- Holds two upright ceramic electrode tubes against a flat steel pad. Slackened, it must let them slide for setting a spark gap.
- Tubes: 14 mm across, axes 50 mm apart. They must be kept from drifting towards each other.
- Pad: has two M5 threads, 26 mm apart, midway between the tubes and on one level. It reaches 32 mm below that level and 25 mm above.
- Each screw has a 10 mm disc spring under its head and pulls with about 270 N.
- Ceramic and steel grow differently as the burner heats, and the ceramic must not crack.
- Needed: 1,500 a year.

The screws sit 12 mm inboard of the tubes, so the clamp works as a small beam that also has to give a little. Stainless 304 sheet, 2 mm thick, laser-cut and folded, does this without paint.

The plate is 54 mm wide, 2 mm past each line of contact, and 34 mm high. Each screw bends it with 270 N × 12 mm = 3.2 Nm. A flat strip of that height, less a 5.5 mm hole, has a modulus of 19 mm³, so about 170 MPa, below the steel's yield. An upper lip, turned 9 mm forward, adds stiffness.

The lower lip turns back between the tubes. It is 35 mm wide in a 36 mm space and reaches 7 mm, as far as the tubes' axes, so it meets them where they are widest and keeps them apart. Outside it the lower edge is cut away, so only flat sheet bears on the ceramic.

The part in FreeCAD (millimetres):

```python
"""Clamp. Bears on both insulators; the upper lip stiffens it and the lower one spaces them."""

import FreeCAD as App
import Part
from FreeCAD import Vector

INSULATOR_D = 14
ROD_X = 25
CLAMP_W = 54
CLAMP_H = 34
CLAMP_T = 2
CLAMP_LIP = 9
CLAMP_PITCH = 26
CLAMP_HOLE, SPACER_W = 5.5, 2 * ROD_X - INSULATOR_D - 1

z = CLAMP_H / 2


def edges_at(shape, *points):
    return [e for e in shape.Edges if any((e.CenterOfMass - p).Length < 0.001 for p in points)]


# Z-shaped sheet, bent to an inside radius of its thickness
profile = [
    Vector(-CLAMP_W / 2, py, pz)
    for py, pz in [
        (CLAMP_LIP - CLAMP_T, -z),
        (-CLAMP_T, -z),
        (-CLAMP_T, z - CLAMP_T),
        (-CLAMP_LIP, z - CLAMP_T),
        (-CLAMP_LIP, z),
        (0, z),
        (0, CLAMP_T - z),
        (CLAMP_LIP - CLAMP_T, CLAMP_T - z),
    ]
]
clamp = Part.Face(Part.makePolygon(profile + profile[:1])).extrude(Vector(CLAMP_W, 0, 0))
clamp = clamp.makeFillet(2 * CLAMP_T, edges_at(clamp, Vector(0, -CLAMP_T, -z), Vector(0, 0, z)))
clamp = clamp.makeFillet(
    CLAMP_T, edges_at(clamp, Vector(0, 0, CLAMP_T - z), Vector(0, -CLAMP_T, z - CLAMP_T))
)

# The lower lip is only as wide as the spacer
lip_ends = [
    Part.makeBox(
        CLAMP_W,
        2 * CLAMP_LIP,
        CLAMP_LIP,
        Vector(
            s * (SPACER_W + CLAMP_W) / 2 - CLAMP_W / 2,
            -CLAMP_LIP,
            2 * CLAMP_T - CLAMP_H / 2 - CLAMP_LIP,
        ),
    )
    for s in (-1, 1)
]

holes = [
    Part.makeCylinder(
        CLAMP_HOLE / 2,
        2 * CLAMP_LIP,
        Vector(s * CLAMP_PITCH / 2, -CLAMP_LIP, 0),
        Vector(0, 1, 0),
    )
    for s in (-1, 1)
]

result = clamp.cut(lip_ends).cut(holes)
Part.show(result)
```
